Each easel stands on two of these, so 40,000 a year. Take all heights down from the head bolt's axis.

- At 0 the leg turns on a 12 mm sleeve, in a gap of 25.3 mm between washers. The head's cover is 25 mm above, and the leg tilts to 14.7 degrees under it.
- At 750 mm it turns on an 8 mm sleeve that carries the spreader.
- At 515, 670, 825 and 980 mm an M8 bolt can be pushed through by hand to hold a board support, whose saddle is 28 mm wide inside.
- At 1,480 mm it ends in a cap made for 25 mm square stock.

All pivots and bolts run fore and aft. In use the leg leans 14.7 degrees sideways and 10.6 degrees back, with up to 98 N on its foot. Its share of the easel's mass is 1.25 kg. Used indoors, it must keep its looks.

The head gap and the cap settle a 25 mm square section, which leaves wall and material. Welded mild steel tube with a 1 mm wall weighs 93 mm² x 1,500 mm x 7.85 g/cm³ = 1.09 kg. A 1.5 mm wall would come to 1.6 kg and miss the budget.

Strength allows the thin wall. At the spreader hole the foot is 186 mm to the side and 130 mm fore and aft, so 98 N gives about 26 + 25 = 51 MPa, against a yield of 235.

The leg stands 20 mm above the head bolt. Tilted, its corner rises to 22.5 mm, below the cover at 25.

All six holes go straight through both walls in one direction, so one drill jig located from the top end does them all. They are 12.3 and 8.3 mm for the sleeves, which leaves running play and room for the coat, and 10 mm for the M8 bolts, which then slip in easily. The ends are sawn square, and the tube is powder coated after drilling.

The part in CadQuery (millimetres):

```python
"""Front leg."""

import cadquery as cq

TUBE, TUBE_R = 25, 2.5
TUBE_WALL = 1
FRONT_LENGTH = 1500
FRONT_TOP = 20
SPREADER_AT = 750  # down the front leg from its head bolt
HOOK_FIRST, HOOK_PITCH, HOOK_PLACES, HOOK_HOLE = 515, 155, 4, 10
PIN = 8
HEAD_PIN = 12
PLAY = 0.3
PIN_HOLE, HEAD_PIN_HOLE = PIN + PLAY, HEAD_PIN + PLAY
HOOK_HOLES = [(HOOK_FIRST + i * HOOK_PITCH, HOOK_HOLE) for i in range(HOOK_PLACES)]
FRONT_HOLES = [(0, HEAD_PIN_HOLE), (SPREADER_AT, PIN_HOLE)] + HOOK_HOLES

bore = TUBE - 2 * TUBE_WALL

tube = (
    cq.Workplane("XY", origin=(0, 0, FRONT_TOP))
    .rect(TUBE, TUBE)
    .extrude(-FRONT_LENGTH)
    .edges("|Z")
    .fillet(TUBE_R)
)
inside = (
    cq.Workplane("XY", origin=(0, 0, FRONT_TOP))
    .rect(bore, bore)
    .extrude(-FRONT_LENGTH)
    .edges("|Z")
    .fillet(TUBE_R - TUBE_WALL)
)
tube = tube.cut(inside)

for down, diameter in FRONT_HOLES:
    pin = cq.Workplane("XZ").center(0, -down).circle(diameter / 2).extrude(TUBE, both=True)
    tube = tube.cut(pin)

result = tube
```
